One bearing fixes a robot arm's elbow both across and along its axis, and this piece holds it at the end of a plastic drum. The drum's end face is 29 mm across, with a spigot 12.85 mm in diameter and 1 mm long around a 10.5 mm bore. The bearing is 4 x 10 x 4 mm with a flange 11.6 mm across and 0.8 mm thick; the flange faces away from the drum, and its inner side must lie 4 mm from the drum's end. Three M3 x 20 screws with heads 5.5 mm across and 3 mm high, on a 21.6 mm circle, run through the 16.4 mm drum into a tapped plate 2 mm thick. A stalled elbow servo loads the bearing with 90 N across the axis. The need is 1,000 a year, for indoor use.

The flange's position makes this a 4 mm plate. I cut a 29 mm blank from 6061-T6 by laser. Register and bearing seat must share one axis, so both are milled and reamed in one set-up.

The register is 13 mm across and 1.2 mm deep, 0.2 mm deeper than the spigot is long, so the disc seats on the drum's face. The bearing's seat is 9.99 mm, a light press, with a 0.3 mm lead-in. The bearing's inner end reaches past the seat into the drum's bore, which is 0.5 mm wider.

Three recesses, 6.4 mm wide and 2.5 mm deep, let the screw heads in. They leave 1.5 mm under each head, and 1.5 + 16.4 = 17.9 mm, so a 20 mm screw fills the 2 mm thread. The heads then stand only 0.5 mm proud. The circle has nine holes in all; the screws use three.

CAD program (CadQuery, mm):

```python
"""Elbow disc."""

import cadquery as cq

PLATE = 4
M2, M25, M3, M4 = 2, 2.5, 3, 4  # tapped holes; in 2 mm sheet, which strips first, M3 takes 0.4 N m and M4 0.7 N m
FREE = {M2: 2.2, M25: 2.7, M3: 3.2, M4: 4.3}  # clearance holes
PIVOT_BEARING = (4, 10, 4, 11.6, 0.8)  # MF104ZZ: bore, outside, width, flange, flange width
PRESS, LEAD_IN = 0.01, 0.3  # interference and chamfer of the bearings' seats
PIVOT_FIT = PIVOT_BEARING[1] - PRESS
DRUM_D = 29
DRUM_CIRCLE = 21.6
DRUM_PHASE = 54
REGISTER = (13, 1.2)
DISC_RECESS, DISC_HOLES = (6.4, 2.5), 9  # width and depth of the three screw recesses


def bearing_seat(plate, diameter, thickness):
    """Reamed through the plate, with a lead-in on the side of the bearing's flange."""
    return (
        plate.faces(">Z")
        .workplane(origin=(0, 0, thickness))
        .cskHole(diameter, diameter + 2 * LEAD_IN, 90)
    )


width, depth = DISC_RECESS
disc = (
    cq.Workplane("XY")
    .circle(DRUM_D / 2)
    .polarArray(DRUM_CIRCLE / 2, DRUM_PHASE, 360, DISC_HOLES)
    .circle(FREE[M3] / 2)
    .extrude(PLATE)
    .faces(">Z")
    .workplane(origin=(0, 0, PLATE))
    .polarArray(DRUM_CIRCLE / 2 + width / 2, DRUM_PHASE, 360, 3)
    .slot2D(2 * width, width)
    .cutBlind(-depth)
    .faces("<Z")
    .workplane(origin=(0, 0, 0))
    .hole(*REGISTER)
)

result = bearing_seat(disc, PIVOT_FIT, PLATE)
```
